A rubber buffer at each end of a gantry's beam stops the tool carriage if its drive fails. This part holds the buffer, whose M6 stud is 10 long, with its axis 20 mm above the beam's flat top. The beam has two M5 threads, 21 and 34 mm behind the buffer's seat, on a line 7 in from its rear edge. A hard stop pushes along that line with up to 1,600 N. With the buffer fully squeezed, the carriage's cable plate reaches past the seat, about 20 mm behind the beam. There are two on each machine, so 80 are needed a year.

The push acts 20 above the beam and tries to roll the block over its far end. The block is therefore 42 long, which puts the first screw 21 ahead of that end and the second 8. The moment is 1,600 × 20 = 32 N m, and loads the first screw with about 1,330 N, which is little for M5.

The buffer's M6 thread and its drill hole reach 14.5 in from the seat, just short of the recess for that screw's head, which starts at 16.

The width of 14 ends flush with the beam's rear edge, clear of the cable plate, and leaves 2.2 mm beside the sunk screw heads. A height of 28 backs the buffer to 8 above its axis. The block is milled from aluminium plate and painted black.

The model, in CadQuery:

```python
"""Buffer block."""

import cadquery as cq

PITCH = {3: 0.5, 4: 0.7, 5: 0.8, 6: 1, 8: 1.25, 16: 2}
TAP_DRILL = {3: 2.5, 4: 3.3, 5: 4.2, 6: 5, 8: 6.8, 16: 14}
CLEARANCE = {3: 3.4, 4: 4.5, 5: 5.5, 6: 6.6, 8: 9}
CAP_HEAD = {3: (5.5, 2.5), 4: (7, 3), 5: (8.5, 4), 6: (10, 5), 8: (13, 6)}  # diameter, key
Y_BUFFER_Z = 20
BUFFER_BLOCK = (42, 14, 28)


def blind_thread(body, plane, d, depth):
    return body.copyWorkplane(plane).cboreHole(
        TAP_DRILL[d], d, depth, depth=depth + 3 * PITCH[d]
    )


def counterbore(body, plane, points, d):
    return (
        body.copyWorkplane(plane)
        .pushPoints(points)
        .cboreHole(CLEARANCE[d], CAP_HEAD[d][0] + 1, d + 0.5)
    )


BUFFER_BLOCK_HOLES = (21, 34)


def make_buffer_block():
    length, w, h = BUFFER_BLOCK
    body = (
        cq.Workplane("XY")
        .box(length, w, h, centered=(False, True, False))
        .edges("|Z")
        .fillet(2)
    )
    top = cq.Workplane("XY", origin=(0, 0, h))
    body = counterbore(body, top, [(x, 0) for x in BUFFER_BLOCK_HOLES], 5)
    left = cq.Workplane("ZY", origin=(0, 0, Y_BUFFER_Z))
    return blind_thread(body, left, 6, 11.5)


result = make_buffer_block()
```
